Technicians take this lid off whenever they service the encoder. It closes the back of a motor housing, and we need 5,000 a year.

Datum: the lid's sealing plane, z = 0, outward positive, on the motor's axis. The joint is 57.2 square with 2.5 mm corners. A soft gasket, 0.8 thick, lies there and must end up 0.5 thick, with 5.8 mm holes round the screws. The housing's rim is bare metal at z = -0.5, and the lid has to be earthed through it. The housing's opening is 47 square, with corner bosses that start 20.1 from both centrelines.

Four #4-40 button screws, 38.1 long with 5.4 mm heads, pass on a 49 square. An O-ring under each head seals its hole, for the upper two holes break into the housing's connector ports, behind the gasket. Their threads start at z = -31 and should engage by at least 3.5 mm. Up to 14 mm is free behind the plane, screw heads included.

A lid that is opened often should find its own place and can't depend on how hard the screws are tightened. Round each screw a land, 5.6 across and 0.5 high, passes through the gasket and meets the housing's bare rim. The lands set the squeeze and, left uncoated, earth the lid.

Four ribs inside, 30 long and 1.6 high, drop 1.1 mm into the opening with 0.4 mm of play. They hold the lid while the screws go in.

Lands, ribs and a rounded edge would take long to mill, so it is die-cast in A380, needs no machining, and is then powder-coated. The sides have 2° of draft and the ribs 8°. The screw holes taper from 3.6 inside to 3.2 outside, so they come from the die too.

Thickness follows from the screws: 38.1 less 31 leaves 7.1 mm, and a 3 mm plate leaves 4.1 for thread, the screw's chamfered tip included.

The model, in CadQuery:

```python
"""Cover."""

import math
import cadquery as cq

SQUARE, CORNER_R = 57.2, 2.5
DRAFT = 1
POCKET_DRAFT = 4
UNC4_CLEAR = 3.2
HOUSING_IN = 47
COVER_T, COVER_R, COVER_PITCH = 3, 1.5, 49
COVER_RIB_L, COVER_RIB_T, COVER_RIB_H, COVER_RIB_PLAY, LAND_D = 30, 1.6, 1.6, 0.4, 5.6
GASKET_SET = 0.5


def tan(angle):
    return math.tan(math.radians(angle))


outline = cq.Sketch().rect(SQUARE, SQUARE).vertices().fillet(CORNER_R)
cover = (
    cq.Workplane("XY")
    .placeSketch(outline)
    .extrude(COVER_T, taper=2 * DRAFT)
    .edges(">Z")
    .fillet(COVER_R)
)

# ribs that locate it in the housing
rib_outlines = (
    cq.Sketch()
    .parray((HOUSING_IN - COVER_RIB_T) / 2 - COVER_RIB_PLAY, 0, 360, 4)
    .rect(COVER_RIB_T, COVER_RIB_L)
    .reset()
    .vertices()
    .fillet(0.6)
)
ribs = (
    cq.Workplane("XY")
    .workplane(invert=True)
    .placeSketch(rib_outlines)
    .extrude(COVER_RIB_H, taper=8)
)
cover = cover.union(ribs)

# bare lands, which set the gasket's squeeze and earth the cover
screws = cq.Workplane("XY", origin=(0, 0, -GASKET_SET)).rarray(COVER_PITCH, COVER_PITCH, 2, 2)
lands = screws.circle(LAND_D / 2).extrude(GASKET_SET)
hole = cq.Solid.makeCone(
    UNC4_CLEAR / 2 + COVER_T * tan(POCKET_DRAFT), UNC4_CLEAR / 2, COVER_T + GASKET_SET
)
holes = screws.eachpoint(lambda loc: hole.moved(loc))
cover = cover.union(lands).cut(holes)

result = cover
```
